- Closes the top of a rover's steering gear case and holds the upper bearing of the vertical steering shaft. Four a year.
- Datum: the case's top face, up positive, on the shaft's axis.
- Case: 54.5 mm bore, open at the top, with a 0.4 mm lead-in; four M3 threads on a 60 mm circle.
- Bearing 12 x 24 x 6, from -6 to 0. The wheel pushes its outer ring up with 128 N; side load reaches about 900 N.
- A nut, 16 across flats, turns with the shaft from 0 to +5. It is tightened with the cover in place.
- A magnet on the shaft ends at +7. Its sensor has a 6 mm deep recess, needs 2 mm of air above the magnet, and is held by two M3 screws 36 mm apart.
- Surroundings: dry sand and dust.

The sensor sets the flange. Magnet end at 7, plus 2 of air, less the 6 mm recess, puts its seat at +3, so the flange is 3 mm thick. It is 66 mm across to take the four screws.

Every important surface is round, so I turn it from 6061 bar in two chuckings. A 54.46 mm spigot, 2 mm deep, centres the cover. Its chamfer and the case's lead-in, 0.4 mm each, leave 1.2 mm in contact; 900 N on that is 900 / (54.5 x 1.2) = 14 MPa, which is little for 6061. The bearing is pressed into a 23.99 mm seat in a hub of 29 mm, which leaves a 2.5 mm wall.

The upward load meets a lip 1.5 mm thick above the outer ring. Its 20 mm hole clears the nut's corners, 18.5 mm across. Above it a 26 mm recess lets a thin socket reach 3.5 mm of the nut. The sensor's threads pass through flange and spigot together, so they have 5 mm of metal.

CAD program (FreeCAD, mm):

```python
"""Steering cover. z runs up the shaft from the height of the wheel's axle; the case's top face, the brief's datum, is at z = 88."""

import FreeCAD as App
import Part
from FreeCAD import Vector
from math import cos, radians, sin

CLEAR = {3: 3.4, 4: 4.5, 5: 5.5}
LEAD_IN, TIGHT = 0.4, 0.01  # TIGHT: the interference of a bearing's rings (k5, M7), halved on journals under 10
CASE_Z = (40, 88)
CASE_BORE = 54.5
TOP_BEARING_Z, COVER_D, COVER_T, COVER_PCD, SENSOR_PITCH = 82, 66, 3, 60, 36


def ring_of(count, pcd, start=0):
    return [(pcd / 2 * cos(radians(start + 360 / count * k)), pcd / 2 * sin(radians(start + 360 / count * k))) for k in range(count)]


def drill(shape, z, points, d, depth):
    """Round holes that start at height z and go down."""
    return shape.cut([Part.makeCylinder(d / 2, depth, Vector(x, y, z - depth)) for x, y in points])


def stepped(start, steps, way):
    """One side of a turned profile from (diameter, end) steps; each outside corner that has room is broken."""
    points = []
    for d, end in steps:
        points += [(d / 2, start), (d / 2, end)]
        start = end
    broken = []
    for k, (r, z) in enumerate(points):
        beyond = points[k + (1 if k % 2 else -1)][0] if 0 < k < len(points) - 1 else r - way
        if r and (r - beyond) * way > 1.5 * LEAD_IN:
            corner = [(r - way * LEAD_IN, z), (r, z + (-LEAD_IN if k % 2 else LEAD_IN))]
            broken += corner[::-1] if k % 2 else corner
        else:
            broken.append((r, z))
    return broken


def turn(start, outside, inside):
    """A turned body along z. outside and inside are (diameter, end) steps from start."""
    section = stepped(start, outside, 1) + stepped(start, inside, -1)[::-1]
    points = [Vector(r, 0, z) for r, z in section]
    profile = Part.Face(Part.makePolygon(points + points[:1]))
    return profile.revolve(Vector(0, 0, 0), Vector(0, 0, 1), 360)


face = CASE_Z[1]
cover = turn(TOP_BEARING_Z, [(29, face - 2), (CASE_BORE - 0.04, face), (COVER_D, face + COVER_T)], [(24 - TIGHT, TOP_BEARING_Z + 6), (20, face + 1.5), (26, face + COVER_T)])
cover = drill(cover, face + COVER_T, ring_of(4, COVER_PCD, 45), CLEAR[3], COVER_T)
cover = drill(cover, face + COVER_T, ring_of(2, SENSOR_PITCH), 3, 10)

result = cover
Part.show(result)
```
